Background: the instruments of a pipe robot sit in a round can and are drawn out with its lid. This part holds them on the lid. Measure from the lid's inner face and the can's axis.

- Fixes to the lid by four M5 screws, 2 and 26 mm above the axis, 55 mm to each side.
- Carries an inertial unit 56 mm high, whose middle must lie on the axis, 60 mm from the lid. Behind it come a converter at 106 mm and a logger at 165 mm. Each has two M4 screws 130 mm apart, across the can.
- Carries a backup battery 44 mm high and 100 wide, centred at 125 mm, with M4 screws 200 mm apart along the can.
- Everything passes a 196 mm round opening and ends within 250 mm.
- Load 2.4 kg, with shaking. Five a year.

One bent sheet does this: a shelf for the instruments and an upright foot for the lid. I laser cut it from 4 mm 5052-H32, which takes the 6 mm inside bend without cracking, and tap the M4 holes in a jig.

The shelf's top lies 28 mm below the axis, half the inertial unit's height, so that unit sits on the axis. The battery is the heaviest and hangs underneath. Its lower corners are then √(50² + 76²) = 91 mm from the axis, inside the opening's 98.

The shelf is 150 mm wide for screws 130 apart, and 235 long, which takes in the battery's far screw at 225. The foot is 70 mm high and has four 5.5 mm holes.

As a cantilever it carries 2.7 N m at the bend. On 150 × 4 mm that is 7 MPa, which leaves plenty for shaking.

The model, in CadQuery:

```python
"""Instrument tray. x = 0 is the lid's inner face; z = 0 is the shelf's underside, 32 below the can's axis."""

import cadquery as cq

LONG_PITCH = 130  # between the screws of each instrument on the shelf
TRAY_T = 4
TRAY_W = 150
TRAY_L = 235
TRAY_FOOT = 70
TRAY_DROP = 28  # puts the inertial unit on the can's axis
TRAY_BEND = 6
TRAY_BOLTS = [(x, y) for x in (2, 26) for y in (-55, 55)]
IMU_AT = 60
LOGGER_AT = 165
BACKUP_AT = 125
STANDBY_AT = 106  # the backup battery's converter
CLEAR = {3: 3.4, 4: 4.5, 5: 5.5, 6: 6.6, 8: 9, 10: 11, 12: 13}  # ISO 273 medium, but fine for M12


def angle_section(long, short, t, bend, plane, width):
    """A bent sheet with its outer corner at the origin, one leg along x and one along y."""
    return (
        cq.Workplane(plane)
        .polyline([(0, 0), (long, 0), (long, t), (t, t), (t, short), (0, short)])
        .close()
        .extrude(width / 2, both=True)
        .edges(cq.selectors.NearestToPointSelector((t, 0, t)))
        .fillet(bend)
        .edges(cq.selectors.NearestToPointSelector((0, 0, 0)))
        .fillet(bend + t)
    )


TRAY_SITES = [
    *[(x, y) for x in (IMU_AT, STANDBY_AT, LOGGER_AT) for y in (-LONG_PITCH / 2, LONG_PITCH / 2)],
    *[(BACKUP_AT + x, 0) for x in (-(LONG_PITCH + 70) / 2, (LONG_PITCH + 70) / 2)],
]

tray = (
    angle_section(TRAY_L, TRAY_FOOT, TRAY_T, TRAY_BEND, "XZ", TRAY_W)
    .copyWorkplane(cq.Workplane("XY"))
    .pushPoints(TRAY_SITES)
    .circle(4 / 2)
    .cutBlind(TRAY_T)
    .copyWorkplane(cq.Workplane("YZ"))
    .pushPoints([(y, x + TRAY_DROP + TRAY_T) for x, y in TRAY_BOLTS])
    .circle(CLEAR[5] / 2)
    .cutBlind(TRAY_T)
)

result = tray
```
